This cover encloses the screw and guide rod at the right of a tensile tester. It carries no test force.

Measure across from its inner face, 210 mm from the load axis, and up from its foot; the top is at 1118 mm. The machinery inside reaches 135 mm across and 62 mm either side of centre. Crosshead and top plate, both 120 mm deep, enter through the inner side. A curtain, 140 x 15 mm, closes that side and needs guiding at both edges, centred 11 mm in.

Two 4 mm dowels rise 12.5 mm into the foot at 58 mm, ±67.5. A cap takes M5 screws at 58 and 120 mm, ±67.5. At the front, 35 mm across, pins of 4 and 5 mm slide between heights 112 and 978; 6 mm snap-in strips cover the rest.

Yearly: 150, plus 150 turned round for the left, where no pins pass and no slot is wanted.

With 300 covers, or 335 m, a year a die pays, so this is a 6063 extrusion, sawn to 1118 mm and powder coated. The section is 144 x 150 mm with 2.5 mm walls. It has no closed chamber, which keeps the die simple, and serves turned round, as front and back are alike.

The inner side is open for 124 mm, 2 mm more than the crosshead at each edge. Lips and ribs leave a 16.5 mm channel for the 15 mm curtain, and cover its edges by 8 mm.

Four screw ports have 4.2 mm bores. Two of them fit over the dowels at the foot, and all four are tapped M5 at the top for the cap.

The grooves for the strips are 6 mm wide at the mouth and 7.5 mm behind it, so the strips snap in. In the front groove nearer the mouth, a 5.6 mm slot, milled from 104 to 986 mm, takes the pins.

CAD program (build123d, mm):

```python
"""Right column. The load axis is x = y = 0 and the floor z = 0: the inner face lies at x = 210, the foot at z = 665, and the front faces -y."""

from math import acos, sin, tan
from build123d import *

SKIN = 1.52
CORE = {3: 2.5, 4: 3.3, 5: 4.2, 6: 5, 8: 6.8, 10: 8.5, 12: 10.2, 16: 14}
UP = (0, 0, 1)
RIGHT = (1, 0, 0)
FORE = (0, -1, 0)
AFT = (0, 1, 0)
SIDES = (-1, 1)
BASE_TOP = 663.5
TABLE = BASE_TOP + SKIN
COLUMN_IN, COLUMN_OUT, COLUMN_TOP, COLUMN_R, COLUMN_WALL = 210, 354, 1783, 14, 2.5
COLUMN_Y, MOUTH_Y, RIB_X = 75, 62, 229
GROOVES, GROOVE_W, GROOVE_DEPTH, GROOVE_LIP = (245, 302), 6, 4, 1.5
PORTS_X, PORT_Y, PORT_THREAD = (268, 330), 67.5, 14  # screw ports
CROSS_Z = 1210
TRAVEL = (-400, 400)  # without grips and coupling
LIMIT_X = GROOVES[0]
LIMIT_PLAY = 5
DOG_UP = 22
DOG_DOWN = 17
POINTER_DROP = 11
STRIKER_Z = CROSS_Z + 8
STRIKER_T = 12.7
LIMIT_TRIP, SLOT_SPARE = 3, 8  # the rod's way until a switch opens; the slot's room beyond the rod's play
KNOB_ENDS = (STRIKER_Z - STRIKER_T / 2 + TRAVEL[0] + LIMIT_TRIP - DOG_UP, STRIKER_Z + STRIKER_T / 2 + TRAVEL[1] - LIMIT_TRIP + DOG_DOWN)
LIMIT_SLOT = (round(KNOB_ENDS[0] - POINTER_DROP - LIMIT_PLAY - SLOT_SPARE), round(KNOB_ENDS[1] + LIMIT_PLAY + SLOT_SPARE))


def at(x=0, y=0, z=0, way=UP):
    """A place whose z points along way: out of the face, for a screw or its hole."""
    return Location(Plane((x, y, z), x_dir=AFT if abs(way[0]) == 1 else RIGHT, z_dir=way))


def on(points, z=0, way=UP):
    return [at(x, y, z, way) for x, y in points]


def outline(corners, plane=Plane.XY):
    """A sketch through corners (u, v), or (u, v, radius) where they are rounded."""
    points, ends, arcs = [Vector(c[0], c[1]) for c in corners], [], []
    for k, (corner, p) in enumerate(zip(corners, points)):
        if len(corner) == 2:
            ends.append((p, p))
            continue
        a, b = (points[k - 1] - p).normalized(), (points[(k + 1) % len(points)] - p).normalized()
        half, r = acos(a.dot(b)) / 2, corner[2]
        ends.append((p + a * (r / tan(half)), p + b * (r / tan(half))))
        arcs.append(Edge.make_three_point_arc(ends[-1][0], p + (a + b).normalized() * (r / sin(half) - r), ends[-1][1]))
    lines = [Edge.make_line(ends[k - 1][1], end[0]) for k, end in enumerate(ends) if (ends[k - 1][1] - end[0]).length > 1e-6]
    face = Face(Wire.combine(lines + arcs, 1e-5)[0])
    return plane * (face if face.normal_at().Z > 0 else -face)


def mirrored(corners):
    """Half an outline, completed across u = 0."""
    return [*corners, *((-c[0], *c[1:]) for c in reversed(corners))]


def boss(d, z0, z1, places=(Location(),), mode=Mode.ADD):
    with Locations(*[place * Pos(0, 0, (z0 + z1) / 2) for place in places]):
        Cylinder(d / 2, z1 - z0, mode=mode)


def drill(places, d, depth):
    boss(d, -depth, 0, places, Mode.SUBTRACT)


def slot(places, length, width, depth, angle=0):
    with BuildSketch(mode=Mode.PRIVATE) as sketch:
        SlotOverall(length, width, rotation=angle)
    extrude([place * sketch.face() for place in places], -depth, mode=Mode.SUBTRACT)


COLUMN_PORTS = [(x, s * PORT_Y) for x in PORTS_X for s in SIDES]


def column_outline(grow=0):
    x0, x1, y = COLUMN_IN - grow, COLUMN_OUT + grow, COLUMN_Y + grow
    return [(x0, -y, 1), (x1, -y, COLUMN_R + grow), (x1, y, COLUMN_R + grow), (x0, y, 1)]


def make_left_column():
    """A C-shaped extrusion, drawn on the right side; the curtains run between its lips and ribs."""
    inner = COLUMN_Y - COLUMN_WALL
    with BuildPart() as part:
        with BuildSketch(Plane.XY.offset(TABLE)):
            add(outline(column_outline()))
            add(outline(column_outline(-COLUMN_WALL)), mode=Mode.SUBTRACT)
            with Locations((RIB_X + COLUMN_WALL / 2, 0)):
                Rectangle(COLUMN_WALL, 2 * inner)
            with Locations((COLUMN_IN, 0)):
                Rectangle(60, 2 * MOUTH_Y, mode=Mode.SUBTRACT)
            with Locations(*[(x, s * (inner - GROOVE_DEPTH / 2)) for x in GROOVES for s in SIDES]):
                Rectangle(GROOVE_W + 2 * COLUMN_WALL, GROOVE_DEPTH)
            with Locations(*[(x, s * COLUMN_Y) for x in GROOVES for s in SIDES]):
                Rectangle(GROOVE_W, 2 * GROOVE_DEPTH, mode=Mode.SUBTRACT)
            with Locations(*[(x, s * (COLUMN_Y - (GROOVE_DEPTH + GROOVE_LIP) / 2)) for x in GROOVES for s in SIDES]):
                Rectangle(GROOVE_W + 1.5, GROOVE_DEPTH - GROOVE_LIP, mode=Mode.SUBTRACT)
            with Locations(*[Pos(x, y) * Rot(0, 0, 0 if y > 0 else 180) for x, y in COLUMN_PORTS]):
                add(outline(mirrored([(4.6, -4.2, 2.5), (4.6, 6)])))
                Circle(CORE[5] / 2, mode=Mode.SUBTRACT)
                Rectangle(2, 5, align=(Align.CENTER, Align.MAX), mode=Mode.SUBTRACT)
        extrude(amount=COLUMN_TOP - TABLE)
        drill(on(COLUMN_PORTS, COLUMN_TOP), 5, PORT_THREAD)
    return part.part


with BuildPart() as part:
    add(make_left_column())
    slot([at(LIMIT_X, -COLUMN_Y, sum(LIMIT_SLOT) / 2, FORE)], LIMIT_SLOT[1] - LIMIT_SLOT[0], 5.6, GROOVE_DEPTH + COLUMN_WALL, 90)

result = part.part
```
